The rotor of our tube pump has six rollers between two discs; this is the disc. Its datum is the face towards the rollers.

It sits on a 6 mm shaft, against a shoulder at that face. The shaft has a flat, from 0.9 to 4.9 mm behind the face, for an M3 set screw. A ball bearing begins 11.7 mm behind the face. The disc should bear on its inner ring, which is 8.2 mm across, and must not touch the outer one.

The roller axes lie evenly on a radius of 9.8 mm. Each roller end runs in a polymer bush, 4.53 mm outside and 5 mm long, of which 0.75 mm is a flange on the datum face. Within 20 mm of the axis there is room, except at the front disc: there the head of a latch pin, when pressed, comes to 7.8 mm behind the face, 16.5 mm from the axis.

Stretched tubes load each disc with 21 N across the axis, and it drives them at up to 300 rpm with at most 1.1 N m. 600 a year.

The part is round and carries bearings, so it is turned and reamed from stainless bar in one go, which keeps bore and face square.

The disc is 5 mm thick, which takes the 4.25 mm of bush behind each flange. With a diameter of 27 mm, 1.45 mm of metal remains outside the bush holes. A hub, 8 mm across and 6.7 mm long, reaches back to the bearing: 5 + 6.7 = 11.7 mm. It therefore acts as the spacer too and touches only the inner ring.

The bore is 6.02 mm, to slide onto the shaft. The M3 set screw enters from the rim at mid thickness, where the shaft's flat lies, and runs midway between two bush holes. That leaves about 1.1 mm to each of them. The six bush holes are 4.5 mm, a press fit for the bushes.

The part in build123d (millimetres):

```python
"""Rotor disc."""

from build123d import *

Y = Vector(0, 1, 0)
Z = Vector(0, 0, 1)
CUT = Mode.SUBTRACT
slip = 0.02
rollers = 6
roller_r = 9.8
roller_bush = (4.5, 5)
disc_d, disc_t, disc_hub = 27, 5, (8, 6.7)


def place(at, z=Z, x=None):
    return Location(Plane(origin=at, z_dir=z, x_dir=x))


PITCH = {2.5: 0.45, 3: 0.5, 4: 0.7, 5: 0.8, 6: 1, 8: 1.25}


def polygon(points):
    """A face through points (u, v) or (u, v, corner radius)."""
    flat = [p[:2] for p in points]
    if sum(a[0] * b[1] - a[1] * b[0] for a, b in zip(flat, flat[1:] + flat[:1])) < 0:
        flat.reverse()
    face = Face(Wire.make_polygon(flat))
    for u, v, r in [p for p in points if len(p) > 2 and p[2]]:
        face = face.fillet_2d(r, [face.vertices().sort_by_distance((u, v, 0))[0]])
    return face


def outline(points, mode=Mode.ADD):
    add(polygon(points), mode=mode)


def turned(profile):
    """The solid that a profile of (radius, z) sweeps about z."""
    return Solid.revolve(Face(Wire.make_polygon([(r, 0, z) for r, z in profile])), 360, Axis.Z)


def threaded(seats, d, depth, blind=True):
    """Tapped holes; a blind one is drilled on beyond its thread."""
    core, drilled = (d - PITCH[d]) / 2, depth + 2 * PITCH[d] + 0.5
    end = [(core, -depth), (core, -drilled), (0, -drilled - 0.6 * core)] if blind else [(0, -depth)]
    tool = turned([(0, 0), (d / 2, 0), (d / 2, -depth), *end])
    add([seat * tool for seat in seats], mode=CUT)


bearing_686 = (6, 13, 5)

bore = (bearing_686[0] + slip) / 2
with BuildPart() as part:
    with BuildSketch(Plane.XZ):
        outline([(bore, 0), (disc_d / 2, 0), (disc_d / 2, disc_t), (disc_hub[0] / 2, disc_t), (disc_hub[0] / 2, disc_t + disc_hub[1]), (bore, disc_t + disc_hub[1])])
    revolve()
    with PolarLocations(roller_r, rollers):
        Hole(roller_bush[0] / 2)
    threaded([place((0, disc_d / 2, disc_t / 2), Y)], 3, disc_d / 2 - 1, blind=False)

result = part.part
```
